We need the visible outer wall of a vacuum-insulated table jug, 200,000 a year. Heights are from the table.

- The inner vessel comes in from below. Its neck is 59.0 mm outside and ends at 164.5; join it airtight there, but don't touch it below 159. It measures 121 mm across at 55, 117 at 76, 96 at 124 and 73 at 143. Below 145 leave 3 mm of vacuum round it.
- The rim of a closing pan, 127.4 mm across, stands between 14 and 25 and is also joined airtight.
- A base cup, 130 mm outside and 128.8 inside, pushes on from below. Its rim ends at 23.6 and should look flush.
- A plastic collar hides everything above 146, where it is 81 mm inside.

The air presses on the wall with 0.1 MPa. It gets table knocks and hand washing.

The wall has to hold a vacuum for years and look good, so it is 304 sheet, 0.6 mm thick, brushed. Treated as a cylinder of 65 mm radius and 102 mm length, it buckles at about 0.9 MPa, nine times the air's pressure.

It is deep drawn in five stages with two anneals, with the neck at the closed end, which is then cut out. The wall therefore opens steadily toward the foot, and the inner vessel can enter there. The flank is one arc of 400 mm radius that runs into the 130 mm foot.

The neck is straight above 159 for the mouth weld, then widens at once, so that the two walls part. At the foot the wall steps in to 128.6 mm, which leaves 0.1 mm a side for adhesive under the cup. This foot is rolled down onto the pan after the pan is in. The last 1.7 mm turns in by 0.5 mm to lead the cup on.

The model, in CadQuery:

```python
"""Outer shell. Its foot is rolled down onto the vacuum bottom before that is welded. The step seats the base cup, and the turned-in rim leads it on."""

import math

import cadquery as cq

SHEET = 0.5
OUTER_SHEET = 0.6
BODY_R = 65
SEAM_Z = 24
SEAM_GAP = 0.4
BELL_R = 400
MOUTH_R, MOUTH_Z, LAND_Z = 29, 164.5, 159  # liner and shell touch only above LAND_Z
NECK_R = MOUTH_R + SHEET + OUTER_SHEET
BOND, RIM_Z = 0.1, 12  # the base cup's bond line, and the shell's lower rim
STEP_R = BODY_R - OUTER_SHEET - BOND
SHELL = [(NECK_R, MOUTH_Z), (NECK_R, LAND_Z, 3), (32.3, 149.3, 3), (38.7, 148, 4), (54, 126.5, 100), (BODY_R, 67, BELL_R)]
BASE_STEP = [(BODY_R, SEAM_Z + 0.15, 1), (STEP_R, SEAM_Z - SEAM_GAP, 0.7), (STEP_R, RIM_Z + 1.7, 3), (STEP_R - 0.5, RIM_Z)]


def line_of(rows, offset=0):
    """The points of a line through rows of (x, y, corner radius), moved to its right by offset.

    Each rounded corner gives the start, middle and end of its arc.
    """
    corners = [cq.Vector(row[0], row[1]) for row in rows]
    ways = [(b - a).normalized() for a, b in zip(corners, corners[1:])]

    def place(point, way):
        moved = point + way.cross(cq.Vector(0, 0, 1)).normalized() * offset
        return (moved.x, moved.y)

    points = [place(corners[0], ways[0])]
    for corner, row, u, v in zip(corners[1:-1], rows[1:-1], ways, ways[1:]):
        radius = row[2]
        half = u.getAngle(v) / 2
        setback = radius * math.tan(half)
        middle = corner + (v - u).normalized() * (radius / math.cos(half) - radius)
        points += [place(corner - u * setback, u), place(middle, u + v), place(corner + v * setback, v)]
    points.append(place(corners[-1], ways[-1]))
    return points


def draw(sketch, points):
    """Draw on from the first point, with an arc at each corner."""
    for start, middle, end in zip(points[1:-1:3], points[2:-1:3], points[3:-1:3]):
        sketch = sketch.lineTo(*start).threePointArc(middle, end)
    return sketch.lineTo(*points[-1])


def sheet_section(rows, thickness):
    """The section of a sheet piece: the metal lies to the right of its rows."""
    outside = line_of(rows)
    inside = line_of(rows, thickness)[::-1]
    section = draw(cq.Workplane("XZ").moveTo(*outside[0]), outside)
    return draw(section.lineTo(*inside[0]), inside).close()


rows = SHELL + BASE_STEP
thickness = OUTER_SHEET

result = sheet_section(rows, thickness).revolve(360, (0, 0, 0), (0, 1, 0))
```
